The front end of each dry box on a dredging robot also anchors other parts. One plate is to serve both boxes. Positions are x from the robot's centre line and z from the ground.

- It closes a folded shell with outside corners (115, 536), (115, 378), (415, 378), (415, 485) and (365, 536). The lower and outer bends have a 6 mm outside radius. The shell is open at the top, where a 14 mm thick rim is welded along the plate's edge.
- On the right box, two pairs of lugs stand on its face, centred at x 135 and 370, from z 460 to 529. The outermost lug, at x 376.5 to 382.5, reaches up to 11 mm past the sloping edge. Each pair pulls forward with up to 5.1 kN.
- At x 115 a lifting bridge brings up to 2.4 kN vertically. A hull wall at x 250 takes it away.
- Outside pressure is 0.8 bar, and the joint is watertight.
- It may be up to 10 mm thick.
- 120 a year.

The shell fixes the outline, so thickness is what I have to settle. I laser-cut the plate flat from S355, with its three corners rounded to 6 mm to follow the shell's bends. It has no holes, which leaves nothing more to seal, and turned over it fits the other box.

The lugs govern. Each pair sits about 18 mm from a shell wall. If that wall alone takes 5.1 kN through a strip 69 mm high, a 6 mm plate bends to about 220 MPa, within S355. At 4 mm the same sum gives about 500 MPa, which fails. The outermost lug keeps about 58 mm of its foot on the plate, and the shell's sloping wall backs it where it crosses the edge.

The other loads are small. Water at 0.8 bar over the 158 mm height gives 42 MPa, taking the edges as free to turn, since the 3 mm shell cannot clamp them. The bridge's 2.4 kN, 135 mm from the hull wall, bends the plate in its own plane to 13 MPa.

CAD program (CadQuery, mm):

```python
"""Box front, drawn lying flat: x is from the robot's centre line, y is the height from the ground, and z is the thickness."""

import cadquery as cq

SHEET, BEND_R = 3, 3
BOX_IN = 115
BOX_OUT = 415
BOX_Z = 378
BOX_KNEE = 485
BOX_TOP = 536
END_T = 6
BOX_SECTION = [(BOX_IN, BOX_TOP), (BOX_IN, BOX_Z), (BOX_OUT, BOX_Z), (BOX_OUT, BOX_KNEE), (365, BOX_TOP)]

end = (
    cq.Workplane("XY")
    .polyline(BOX_SECTION)
    .close()
    .extrude(END_T)
    .edges("|Z and (<Y or >X)")
    .fillet(BEND_R + SHEET)
)

result = end
```
